Inside a drone's nose a vision computer gives off 10 W. This part cools it and carries the fan. Datum: the centre of the computer's screw pattern, on its flat top; x runs across the aircraft.
- Computer: 56 mm in x, from −32 to 40 mm in y; the last 8 mm carry plugs and stay free. Four 2.9 mm screws on a 46 × 54 mm pattern pass through this part and the computer.
- Fan: 40 × 40 × 10 mm, four M3 × 16 screws on a 32 mm square, blowing toward the computer.
- Air leaves through the shell's openings on both sides, along x.
- The fan's outer face may stand at most 28 mm above the datum, because leads pass there.
- The computer should stay below 80 °C in air at 35 °C.
- 60 a year.

The air comes down from the fan and must leave sideways, so the channels run along x, open at both ends. Six gaps of 3 mm and five fins of 1.6 mm, all 12 mm high, stand on a 2.5 mm base that covers the computer up to its plugs.

The outermost ribs are 6 mm wide instead. The fan's screw pattern falls on their centre lines, so the M3 threads, 8 mm deep, sit in solid metal without separate posts. The computer's screws lie outside the ribs, where a driver reaches them before the fan goes on. With the fan, the stack is 24.5 mm high.

Channel walls and floors offer about 90 cm². At 30 W/m²K, 10 W raises them some 37 K, to 72 °C in 35 °C air; this is to be tested. Aluminium 6061 is milled from above, then faced where it meets the computer.

The model, in build123d:

```python
"""Heat sink."""

from build123d import *

COMPUTER_SIZE = (56, 64)
COMPUTER_HOLES = (46, 54)
SINK_BASE, FIN_HIGH, FIN, FIN_GAP, FIN_GAPS, FAN_HOLES = 2.5, 12, 1.6, 3, 6, 32
PITCH = {2: 0.4, 2.5: 0.45, 3: 0.5, 4: 0.7, 5: 0.8}
CLEAR = {2: 2.4, 2.5: 2.9, 3: 3.4, 4: 4.5}
CUT = Mode.SUBTRACT
Z = Vector(0, 0, 1)


def facing(point, direction):
    """A place whose z points that way."""
    return Plane(point, z_dir=direction).location


def corners(size, centre=(0, 0)):
    return [(centre[0] + i * size[0] / 2, centre[1] + j * size[1] / 2) for i in (1, -1) for j in (1, -1)]


def outline(points):
    """A closed sketch through points; a third number rounds that corner."""
    area = sum(a[0] * b[1] - b[0] * a[1] for a, b in zip(points, [*points[1:], points[0]]))
    with BuildSketch() as sketch:
        Polygon(*[p[:2] for p in (points if area > 0 else points[::-1])], align=None)
        for p in points:
            if len(p) > 2 and p[2]:
                fillet(sketch.vertices().sort_by_distance((p[0], p[1], 0))[0], p[2])
    return sketch.sketch


def oblong(x0, x1, y0, y1, r=0):
    return outline([(x0, y0, r), (x1, y0, r), (x1, y1, r), (x0, y1, r)])


def slab(shape, low, high, plane=Plane.XY, mode=Mode.ADD):
    """Extrudes a sketch between two heights over a plane."""
    return extrude(plane.offset(low) * shape, high - low, dir=plane.z_dir, mode=mode)


def block(x0, x1, y0, y1, z0, z1, r=0, mode=Mode.ADD):
    return slab(oblong(min(x0, x1), max(x0, x1), min(y0, y1), max(y0, y1), r), z0, z1, mode=mode)


def pegs(points, along, d, length, mode=Mode.ADD):
    with Locations(*[facing(p, along) for p in points]):
        Cylinder(d / 2, length, align=(Align.CENTER, Align.CENTER, Align.MIN), mode=mode)


def holes(points, along, d, depth):
    pegs(points, along, d, depth, CUT)


def tapped(points, along, d, depth):
    """A blind thread, drilled three pitches deeper."""
    holes(points, along, d, depth)
    holes(points, along, d - PITCH[d], depth + 3 * PITCH[d])


def level(points, z):
    return [(*p[:2], z) for p in points]


FIN_SPAN = FIN_GAPS * FIN_GAP + (FIN_GAPS - 1) * FIN
GAP_Y = [(FIN_GAP - FIN_SPAN) / 2 + k * (FIN_GAP + FIN) for k in range(FIN_GAPS)]
FIN_EDGE = FAN_HOLES - FIN_SPAN / 2

half, top = COMPUTER_SIZE[0] / 2, SINK_BASE + FIN_HIGH
with BuildPart() as sink:
    block(-half, half, -COMPUTER_SIZE[1] / 2, COMPUTER_SIZE[1] / 2, 0, SINK_BASE, 3)
    block(-half, half, -FIN_EDGE, FIN_EDGE, SINK_BASE, top)
    for y in GAP_Y:
        block(-half, half, y - FIN_GAP / 2, y + FIN_GAP / 2, SINK_BASE, top, mode=CUT)
    holes(level(corners(COMPUTER_HOLES), 0), Z, CLEAR[3], SINK_BASE)
    tapped(level(corners((FAN_HOLES, FAN_HOLES)), top), -Z, 3, 8)

result = sink.part
```
